The lid of a coffee pot must stay on while pouring yet come off by hand, ideally with 5 to 20 N; this part, fixed inside the lid, does the gripping. Heights are from the lid's lower edge, which rests on the pot's rim. The lid's bore is 101.4 mm, and its 0.8 mm edge is rolled in to 99 mm under this part. The pot's bore is 98 mm, widening from 6 mm below the rim upward, and a pouring lip interrupts it over 56°. The lid may be put on at any angle. Inside hangs a coffee basket 88 mm across, reaching almost to the rim. Hot water and coffee oils wet everything. 50,000 a year.

The grip has to come from springing metal, since a plain push fit would depend on the exact bore of a drawn pot. I draw a cup from 0.8 mm aluminium 3003 and cut out its bottom to 92 mm, which clears the basket. A wider band on top, 101.4 mm across, is held by the lid's rolled edge.

The wall is 96.4 mm across, 0.8 mm clear of the bore all round. Sixteen slits, 1.2 mm wide, free eight tongues. Each has a round dimple 13.8 mm down, below the pot's widened band, that reaches 0.25 mm past the bore and presses with an estimated 8 N. The tongues stand 45° apart, so a 56° lip can miss two at most, and six still grip.

The dimples are undercuts, so an expanding tool strikes them after drawing and slitting. Friction decides the pull: I expect up to 19 N wet but 21 to 34 N dry, above the aim.

CAD program (CadQuery, mm):

```python
"""Lid skirt. Its tongues press their dimples on the pot's bore, below the widened band."""

from math import radians, sin
import cadquery as cq

POT_R = 50
POT_T = 1
POT_BORE_R = POT_R - POT_T
LID_R = 51.5
LID_T = 0.8
SKIRT_R = POT_BORE_R - 0.8
SKIRT_H = 19
SKIRT_T = 0.8
SKIRT_CORNER = 2
SKIRT_TOP = 6
SKIRT_BORE = 92
TONGUES, TONGUE_ANGLE, SLIT_W, SLIT_TOP = 8, 18, 1.2, 1  # six or more grip beside the lip, however the lid is turned
DIMPLE_R, DIMPLE_Z, DIMPLE_GRIP = 4.5, -13.8, 0.25  # each springs its tongue in with about 8 N


def skirt_form(inset, top=SKIRT_TOP):
    """The lid's skirt as a solid: its outside, or with an inset the room in it."""
    r, wide, low, step = SKIRT_R - inset, LID_R - LID_T - inset, inset - SKIRT_H, LID_T + inset
    corner, neck, rim = SKIRT_CORNER - inset, 0.8 + inset, 1.5 - inset
    return (
        cq.Workplane("XZ")
        .moveTo(0, low)
        .lineTo(r - corner, low)
        .tangentArcPoint((corner, corner))
        .lineTo(r, step - neck)
        .tangentArcPoint((neck, neck))
        .lineTo(wide - rim, step)
        .tangentArcPoint((rim, rim))
        .lineTo(wide, top)
        .lineTo(0, top)
        .close()
        .revolve(360, (0, 0), (0, 1))
    )


def dimples(inset):
    """The balls that form the dimples, one in the middle of each tongue."""
    return (
        cq.Workplane("XY", origin=(0, 0, DIMPLE_Z))
        # the negative radius turns the balls' seams inward, off the dimples
        .polarArray(-(POT_BORE_R + DIMPLE_GRIP - DIMPLE_R), 180 / TONGUES, 360, TONGUES)
        .sphere(DIMPLE_R - inset, combine=False)
    )


SLITS = [side * SKIRT_R * sin(radians(180 / TONGUES + edge * TONGUE_ANGLE / 2)) for side in (-1, 1) for edge in (-1, 1)]

# seamed into the lid as a piece of its own
skirt = (
    skirt_form(0)
    .union(dimples(0))
    .cut(skirt_form(SKIRT_T, SKIRT_TOP + SKIRT_T))
    .cut(dimples(SKIRT_T))
    .faces("<Z")
    .workplane(origin=(0, 0, 0))
    .hole(SKIRT_BORE)
)

for plane in ("YZ", "XZ"):
    skirt = skirt.cut(
        cq.Workplane(plane)
        .pushPoints([(u, -SLIT_TOP - SKIRT_H / 2) for u in SLITS])
        .slot2D(SKIRT_H + SLIT_W, SLIT_W, 90)
        .extrude(LID_R, both=True)
    )

result = skirt
```
